- Turned by bare fingers, it holds a lantern's ceiling cover up against the ceiling, and is undone again to reach the wires.
- It runs on a fixed M24 × 1.5 male thread that points down from the ceiling.
- It bears upwards on the cover: 1.2 mm aluminium with a 25.4 mm hole in a flat about 31 mm across.
- Below it a chain hangs from a loop 21 mm wide, and the ring must pass over both loop and chain, which is up to 20 mm wide. A 6.4 mm cord comes down through the male thread and hangs slack beside them; the ring must pass over that too.
- It carries only the cover, under 100 g, and its own squeeze; friction must keep it from working loose.
- In full view, in damp air; 3,000 a year.

Fingers need a grip and the cover needs a seat, so the ring has a knurled flange with a plain step below it. Die-casting in zinc forms the knurl for nothing; only the bore is machined and threaded afterwards.

The flange is 32 mm across and 4.5 mm high, and reaches 3.3 mm past the edge of the cover's hole all round. Its 36 flutes are about 0.45 mm deep. They run straight along the axis, and every outer face has about 2° of draft, so the ring leaves the die in one pull.

The step, 28 mm across and 3 mm high, lengthens the thread to 7.5 mm: five turns of M24 × 1.5, ample for so light a load. What keeps it from working loose is the squeeze: the thread climbs at only 1.2°, far too little to slip back against friction. Its lower edge is rounded by 0.8 mm, because it is seen and touched. The 24 mm thread is 22.4 mm wide inside its crests, so it passes over loop and chain, and leaves 9 mm beside the loop's 4 mm wire for the cord.

The part in FreeCAD (millimetres):

```python
"""Collar ring."""

from math import radians, tan

import FreeCAD as App
import Part
from FreeCAD import Vector

RING_D, RING_H, RING_STEP_D, RING_STEP_H, RING_FLUTES, DRAFT = 32, 4.5, 28, 3, 36, 2
COLLAR_D = 24
machined = True

Z_AXIS = Vector(0, 0, 1)
bottom = -RING_H - RING_STEP_H

ring = Part.makeCone(
    RING_D / 2 - RING_H * tan(radians(DRAFT)), RING_D / 2, RING_H, Vector(0, 0, -RING_H)
)
# Turn the seam into the first flute, so that it splits no land
ring.rotate(Vector(0, 0, 0), Z_AXIS, 180 / RING_FLUTES)

flute = Part.makeCone(0.9, 0.75, RING_H, Vector(RING_D / 2 + 0.3, 0, -RING_H))
knurl = [
    flute.rotated(Vector(0, 0, 0), Z_AXIS, (180 + 360 * i) / RING_FLUTES)
    for i in range(RING_FLUTES)
]
ring = ring.cut(knurl)

step = Part.makeCone(
    RING_STEP_D / 2 - RING_STEP_H * tan(radians(DRAFT)),
    RING_STEP_D / 2,
    RING_STEP_H,
    Vector(0, 0, bottom),
)
step = step.makeFillet(0.8, [e for e in step.Edges if e.CenterOfMass.z < bottom + 0.01])
ring = ring.fuse(step)

if machined:
    ring = ring.cut(
        Part.makeCylinder(COLLAR_D / 2, RING_H + RING_STEP_H, Vector(0, 0, bottom))
    )  # M24 x 1.5

result = ring
Part.show(result)
```
